- Short vertical pipe that leads compressed air from a threaded elbow down into the inlet tank of a heat exchanger.
- Heights are measured from the exchanger's top face.
- Tank: an aluminium half tube lying on that face, 40 mm outer and 36 mm inner radius. The neck enters through the middle of its crown, and must reach through the wall all round.
- Elbow: malleable iron, 1 NPT female, its lower face at 81 mm. The thread engages 17 mm.
- Foam insulation covers the tank up to 60 mm; the elbow stays above it.
- Air: 0.0045 m³/s at 6.9 bar, with little pressure loss.
- Load: 14 bar, and the wrench that tightens the elbow.
- Wet air, up to 80 °C.
- Volume 1200 a year.

One end is welded to an aluminium tank and the other takes a 1 NPT elbow, so I turn the neck from 6061 tube of 33.4 mm, the thread's own outside size.

- Length 67 mm, from 31 to 98 mm above the exchanger. The top gives the elbow its 17 mm of thread. At the bottom, the tank's curved inner wall is lowest beside the neck, at 31.9 mm, so the end passes it all round.
- The upper 13 mm is turned to the 1:16 cone, down to 32.59 mm at the tip, because the taper, with thread sealant, makes the seal. A 1.5 mm chamfer starts the thread.
- The bore is 25 mm, for 9.2 m/s. Under the thread, 1.77 mm deep, it leaves 2 mm of wall at the tip: 1.4 × 12.5 / 2 = 8.8 MPa. A 28 mm bore would leave only 0.5 mm there.
- Below the thread the wall is 4.2 mm, thick enough to weld and to take the wrench.

CAD program (CadQuery, mm):

```python
"""Inlet neck. A 1 NPT nipple under the elbow.
Its origin is the middle of its lower end, 31 mm above the exchanger's top face; z points up."""

import cadquery as cq

NPT_1 = 33.4
NPT_GRIP = 17
NPT_LEAD = 1
NPT_1_TIP = 32.59
NPT_TAPER = 1 / 16  # on the diameter
INLET_Z = 843
ELBOW_LEG = 38
CORE_Z = 384
CORE_HEIGHT = 340
CORE_TOP = CORE_Z + CORE_HEIGHT
NECK_Z = CORE_TOP + 31
NECK_BORE = 25
NECK_LENGTH = INLET_Z - ELBOW_LEG + NPT_GRIP - NECK_Z

cone = (NPT_1 - NPT_1_TIP) / NPT_TAPER
result = (
    cq.Workplane("XZ")
    .polyline([
        (NECK_BORE / 2, 0),
        (NPT_1 / 2, 0),
        (NPT_1 / 2, NECK_LENGTH - cone),
        (NPT_1_TIP / 2, NECK_LENGTH),
        (NECK_BORE / 2, NECK_LENGTH),
    ])
    .close()
    .revolve(360, (0, 0, 0), (0, 1, 0))
    .faces(">Z")
    .edges(cq.selectors.RadiusNthSelector(-1))
    .chamfer(1.5 * NPT_LEAD)
)
```
